Please design the standoff that carries a plastic shroud beside a drone's motor mount. The shroud weighs about 0.2 kg, hangs on two of these and a rib, and shakes in the rotor's wash.

Start from the flat side of the aluminium tip block. It has a tapped M6 hole with about 10 mm of wall at its axis; behind that lies the arm's tube, 50 mm across, with its axis 31 mm in from the flat and 14 mm to one side of the hole's. The shroud's inner face is 38 mm out from the flat. An M6 screw comes through the shroud there and has to find a thread. The edge of a motor bracket passes 9.5 mm from the hole's axis. The shroud comes off now and then for cleaning, and the standoff must stay behind when it does. Eight on each drone, 192 a year, outdoors in spray.

A round post fits this job, turned from 12 mm bright bar in 6061-T6. Its radius of 6 mm leaves 3.5 mm to the bracket's edge, and its shoulder gives a broad seat on the block.

One end is an M6 stud, 8 mm long. The tube curves in under it, and leaves only 8.9 mm at the edge of the stud's end. A 9 mm stud would meet the tube about 0.1 mm before the shoulder seats, so tightening the post would press on the tube. At 8 mm there is 0.9 mm to the tube, and 5 mm of full thread. An undercut at its root then lets the shoulder seat fully. The body is 38 mm long, from the block to the shroud. The outer end is tapped M6, 14 mm deep, for the shroud's screw.

Two flats, 10 mm apart and 8 mm long, sit at the outer end, where a spanner reaches them. They serve to tighten the post, and to hold it while the shroud's screw is undone, so that the post stays in the block. The stud is turned first, then the flats are milled, and the post is anodised against the spray.

The model, in build123d:

```python
"""Guard post."""

from build123d import *

SIDES = (1, -1)
PITCH = {3: 0.5, 4: 0.7, 5: 0.8, 6: 1, 8: 1.25, 10: 1.5}
TAP_DRILL = {3: 2.5, 4: 3.3, 5: 4.2, 6: 5, 8: 6.8, 10: 8.5}
TIP_BLOCK = 62
CHEEK_Y = 68
ROD_TAP = 14
SHROUD_MOUTH = CHEEK_Y + 1
GUARD_POST_D, GUARD_STUD, GUARD_FLATS = 12, 8, (10, 8)  # the stud ends 0.9 short of the arm's tube
GUARD_POST_L = SHROUD_MOUTH - TIP_BLOCK / 2


def half_section(*points):
    """Half of a round piece's section, as (diameter, z)."""
    with BuildSketch(Plane.XZ) as section:
        with BuildLine():
            Polyline(*[(d / 2, z) for d, z in points], close=True)
        make_face()
    return section.sketch


def bores(plane, points, d, depth):
    """Round holes that go into the plane."""
    with Locations(*[plane * Pos(x, y) for x, y in points]):
        Cylinder(d / 2, depth, align=(Align.CENTER, Align.CENTER, Align.MAX), mode=Mode.SUBTRACT)


def drilled_depth(d, depth):
    return depth + 3 * PITCH[d]


def blind_taps(plane, points, d, depth):
    bores(plane, points, d, depth)
    bores(plane, points, TAP_DRILL[d], drilled_depth(d, depth))


DOWN = (Align.CENTER, Align.CENTER, Align.MAX)
ORIGIN = [(0, 0)]


def top(z):
    return Plane.XY.offset(z)


POST_OUTSIDE = [(4.6, -GUARD_STUD), (6, 0.7 - GUARD_STUD), (6, -2.3), (4.6, -1.6), (4.6, 0), (GUARD_POST_D - 1, 0), (GUARD_POST_D, 0.5),
                (GUARD_POST_D, GUARD_POST_L - 0.5), (GUARD_POST_D - 1, GUARD_POST_L)]

with BuildPart() as post:
    revolve(half_section((0, -GUARD_STUD), *POST_OUTSIDE, (0, GUARD_POST_L)), Axis.Z)
    blind_taps(top(GUARD_POST_L), ORIGIN, 6, ROD_TAP)
    with Locations(*[(s * (GUARD_FLATS[0] + GUARD_POST_D) / 2, 0, GUARD_POST_L) for s in SIDES]):
        Box(GUARD_POST_D, GUARD_POST_D, GUARD_FLATS[1], align=DOWN, mode=Mode.SUBTRACT)

result = post.part
```
